Cases roll into a guarded machine on a sloping track. This cover lets them in but keeps a person's arm out.

Datum: top of the two side guides, at their outer end, on the track's centre line.
- Cases are 240 mm wide, and their tops pass 178 mm above the datum.
- The guides' mouth is 300 mm wide at the outer end and narrows inward.
- From the outer end, at least 850 mm must be covered.
- Fastening points: M4 screws with 12 mm washers, 170 mm to either side, at 80, 510 and 850 mm from the outer end.
- Steel legs stand 180 mm to either side. A plate overhead comes down to 201 mm.
- Staff must see a jammed case from outside.
- Loads: a hand leaning on it, and cases brushing past. Indoors, 5 to 40 °C.
- 40 a year.

Staff have to see in, and a knock must not shatter it, so the cover is clear PET. A 4 mm sheet is cut by laser and bent hot over a form into a hat section. That needs no mould for 40 pieces a year.

Inside it is 300 mm wide, the same as the guides' mouth, so a case that enters askew finds no step. The roof lies 191 mm above the guides, 13 mm over the cases. Its outside is at 195 mm, which leaves 6 mm under the plate.

The length is 870 mm. That covers the 850 mm asked for, and puts 20 mm of sheet beyond the innermost screws.

That length stops an arm alone, not a person. ISO 13857 gives 850 mm only for openings up to 120 mm, and this one is 300 mm wide and 210 mm high over the rollers: with no case in it, head and shoulder can follow the arm, and the hand comes out at the inner end. So the guard's designer is asked for a light curtain close before the mouth, across the whole 300 by 210 mm, which detects anything from 30 mm up and stops the machine. Its two bars stand outside the flanges, so the cover needs no change for them. By ISO 13855 the cover's length leaves (870 − 8 × (30 − 14)) / 1600 = 0.46 s from the broken beam to standstill. The curtain is muted only while a case fills the mouth: then at most 300 − 240 = 60 mm is open beside the case, and the 850 mm holds. The guard's model still lacks this curtain, and the machine must not run without it.

The flanges reach out to 177 mm, 3 mm short of the legs. The bends have an 8 mm inside radius and end at 162 mm, so the 12 mm washers at 170 mm lie flat. Six 6 mm holes give the M4 screws play for bending errors.

CAD program (CadQuery, mm):

```python
"""Tunnel. A clear hat section on the guides, over the track's outer end: the cases pass, an arm alone does not reach its inner end.
A light curtain before the mouth, which the guard still lacks, must keep the rest of a person out.
The origin is at the inner end, on top of the guides; y runs outward, and the brief's datum lies at y = 870."""

import cadquery as cq

TUNNEL_W, TUNNEL_H, TUNNEL_L, TUNNEL_T, TUNNEL_R = 300, 210, 870, 4, 8  # inside, over the rollers; longer than the 850 that an arm alone reaches, which ISO 13857 gives for openings up to 120 only
FEED_L = 1960
FEED_W = 348
FEED_RAIL_T = 8
RAIL_TOP = 4
GUIDE_W = FEED_W + 6
GUIDE_T = 15
GUIDE_SCREWS = (85, 430, 770, 1110, 1450, 1880)

GUIDE_HOLE_X = (FEED_W - FEED_RAIL_T) / 2
TUNNEL_Y, TUNNEL_Z, TUNNEL_HOLE = FEED_L - TUNNEL_L, RAIL_TOP + GUIDE_T, 6

half, high, t = TUNNEL_W / 2, TUNNEL_H - TUNNEL_Z, TUNNEL_T
side = [(half, high), (half, 0), (GUIDE_W / 2, 0), (GUIDE_W / 2, t), (half + t, t), (half + t, high + t)]
hat = side + [(-x, z) for x, z in reversed(side)]

tunnel = cq.Workplane("XZ").polyline(hat).close().extrude(-TUNNEL_L)
for corners, r in (((side[0], side[4]), TUNNEL_R), ((side[1], side[5]), TUNNEL_R + t)):
    tunnel = (
        tunnel.edges("|Y")
        .filter(lambda e: (round(abs(e.Center().x)), round(e.Center().z)) in corners)
        .fillet(r)
    )

screws = [(s * GUIDE_HOLE_X, y - TUNNEL_Y) for s in (-1, 1) for y in GUIDE_SCREWS if y > TUNNEL_Y]
tunnel = tunnel.cut(cq.Workplane("XY").pushPoints(screws).circle(TUNNEL_HOLE / 2).extrude(t))

result = tunnel
```
